A drone's spray tank is weighed by four load cells, each on its own support on a level 25 mm crossbar. Design that support. Heights count from the bar's axis.

- It slides onto the bar from the end and is bonded there, with at most 120 mm of bar to sit on.
- Load cell: 24 mm across and 7 mm high, with an M6 stud 7 mm long underneath. Its button must touch the tank's pad at a height of 28 mm.
- Tank stay: a vertical M6 screw from the pad, 27 mm from the bar's axis toward the tank's middle. It runs in a rubber grommet made for an 18 mm hole in a 4 mm plate, whose top lies level with the cell's seat.
- Load: 600 N down through the cell at 2 g; the stay only keeps the tank from lifting or wandering.
- Spray, fertiliser and vibration.
- 800 a year.

With the pad at 28 mm and a 7 mm cell, the seat lies 21 mm above the bar's axis. Sleeve, pedestal and stay ear then make one small A356 investment casting, so the bond to the bar is the only joint under the cell.

The sleeve is 64 mm long with a 25.2 mm bore, for a 0.1 mm glue film, and its wall is 3.4 mm. That gives some 5,000 mm² of bond.

A tapered pedestal spreads the cell's load along the sleeve and ends in a 30 × 24 mm top, just enough for the 24 mm cell. There are 8.4 mm of metal between seat and bar, so the M6 thread runs right through and still holds the whole 7 mm stud.

The ear is 4 mm thick to suit the grommet and 26 mm wide, which leaves 4 mm around the 18 mm hole. Bore, thread and hole are cut after casting. Over 64 mm a cast bore strays by more than the 0.1 mm glue gap, so it is cast at 24.2 mm and bored out to the 25.2 mm drawn. Paint keeps the fertiliser off; bore and thread are masked from it, so that the glue grips bare metal and the gap stays open.

The model, in FreeCAD:

```python
"""Tank saddle."""

import math
import FreeCAD as App
import Part
from FreeCAD import Vector

GLUE_GAP = 0.1
BAR_D = 25
SADDLE_L = 64
SADDLE_D = 32
SADDLE_TOP = 21
STAY_Y = -27
STAY_EAR = (26, 4)
STAY_HOLE = 18
DOWN = Vector(0, 0, -1)


def oblong(x, y, radius, z):
    """A centred rectangle of half sizes x and y with rounded corners, at height z."""
    a, b = x - radius, y - radius
    m = radius * math.sqrt(0.5)
    edges = [
        Part.LineSegment(Vector(-a, -y, z), Vector(a, -y, z)),
        Part.Arc(Vector(a, -y, z), Vector(a + m, -b - m, z), Vector(x, -b, z)),
        Part.LineSegment(Vector(x, -b, z), Vector(x, b, z)),
        Part.Arc(Vector(x, b, z), Vector(a + m, b + m, z), Vector(a, y, z)),
        Part.LineSegment(Vector(a, y, z), Vector(-a, y, z)),
        Part.Arc(Vector(-a, y, z), Vector(-a - m, b + m, z), Vector(-x, b, z)),
        Part.LineSegment(Vector(-x, b, z), Vector(-x, -b, z)),
        Part.Arc(Vector(-x, -b, z), Vector(-a - m, -b - m, z), Vector(-a, -y, z)),
    ]
    return Part.Wire([e.toShape() for e in edges])


BAR_SEAT = BAR_D + 2 * GLUE_GAP


def saddle_casting():
    """A sleeve for the crossbar with a tapered pedestal, and an ear for the tank's stay."""
    half, seat = SADDLE_L / 2, BAR_SEAT / 2
    along = Vector(1, 0, 0)
    sleeve = Part.makeCylinder(SADDLE_D / 2, SADDLE_L, Vector(-half, 0, 0), along)
    pedestal = Part.makeLoft([oblong(half - 1, 13, 3, 6), oblong(15, 12, 3, SADDLE_TOP)], True, True)

    width, thick = STAY_EAR
    end = STAY_Y - width / 2
    ear = Part.makeBox(width, -8 - end, thick, Vector(-width / 2, end, SADDLE_TOP - thick))
    corners = [e for e in ear.Edges
               if e.BoundBox.ZLength > thick / 2 and abs(e.CenterOfMass.y - end) < 0.01]
    ear = ear.makeFillet(12, corners)

    saddle = sleeve.fuse(pedestal).removeSplitter().fuse(ear).removeSplitter()
    saddle = saddle.cut(Part.makeCylinder(seat, SADDLE_L, Vector(-half, 0, 0), along))
    for side in (-1, 1):
        saddle = saddle.cut(Part.makeCone(seat + 0.8, seat, 0.8, Vector(side * half, 0, 0), along * -side))
    return saddle


# (at, diameter, depth)
SADDLE_HOLES = [
    (Vector(0, 0, SADDLE_TOP), 6, 11),
    (Vector(0, STAY_Y, SADDLE_TOP), STAY_HOLE, STAY_EAR[1] + 0.5),
]

saddle = saddle_casting()
for at, d, depth in SADDLE_HOLES:
    saddle = saddle.cut(Part.makeCylinder(d / 2, depth + 0.5, at - DOWN * 0.5, DOWN))

result = saddle.removeSplitter()
Part.show(result)
```
